Background: an oil immersion objective needs a smooth cover between its metal tip and its barrel. Heights are measured back from the tip face.

- Front cell inside the cover: 8 mm diameter to 0.89, widening as a cone to 18.5 mm at 3.92, then straight. It takes any contact with the slide; the cover must not.
- Barrel: front edge at 3.7; M23 x 0.5 inside thread from 4.5 to 6.4; seat at 7.5.
- Oil must not get in through either joint.
- In focus the slide lies 0.37 mm ahead of the tip. Clips 2 mm high can come within 10 mm of the axis.
- Wetted by oil; wiped with lens paper and ethanol.
- Yearly need: 3,000.

The cover must shed oil, wipe clean and stay clear of slide and clips. It is finely turned in brass and chromed.

The outside is a shallow cone from 8.2 mm, 0.04 mm behind the tip, to 21.8 mm at 3 mm back. At 10 mm from the axis it is 2.6 mm behind the tip, so 2.98 mm above the slide.

The hole leaves a 0.1 mm cement gap round the front cell. It has a 0.76 mm straight land instead of a knife edge. The inside is hollowed to follow the front cell with 0.15 mm of axial clearance over its cone, so the cap neither centres nor loads it.

Ahead of the thread, the 21.8 mm neck leaves a groove 0.6 mm wide and 0.8 mm deep for sealant. There are no spanner holes to trap oil: a rubber cup turns the cap in, and the sealant locks it.

The model, in FreeCAD:

```python
"""Nose cap."""

import FreeCAD as App
import Part
from FreeCAD import Vector

MOUNT_L = 5
TIP_Z = MOUNT_L + 59.7
CLEAR = 0.2
LEAD_IN = 0.35
NOSE_Z = 61
JOINT_D = 23
TIP_D = 8
CONE_D = 21.8
CONE_L = 3
SEALANT_L, CAP_L, CAP_BORE, HOLE_L, INNER_CONE_L = 0.8, 7.5, 20, 0.8, 3.4
GUARD_L = 0.04  # glass and cap lie behind the front cell's tip, which alone meets the slide
CAP_NECK, CAP_HOLE = NOSE_Z - SEALANT_L - TIP_Z, TIP_D + CLEAR
CAP_THREAD = [(JOINT_D - 2 * LEAD_IN, -CAP_L), (JOINT_D, LEAD_IN - CAP_L), (JOINT_D, CAP_NECK)]
CAP_CONE = [(CONE_D, CAP_NECK), (CONE_D, -CONE_L), (CAP_HOLE, -GUARD_L)]
CAP_INSIDE = [(CAP_BORE, -CAP_L), (CAP_BORE, -HOLE_L - INNER_CONE_L), (CAP_HOLE, -HOLE_L)]
outside = CAP_THREAD + CAP_CONE
inside = CAP_INSIDE

points = [Vector(d / 2, 0, z) for d, z in outside + inside[::-1]]
profile = Part.Face(Part.makePolygon(points + points[:1]))
piece = profile.revolve(Vector(0, 0, 0), Vector(0, 0, 1), 360)

result = piece
Part.show(result)
```
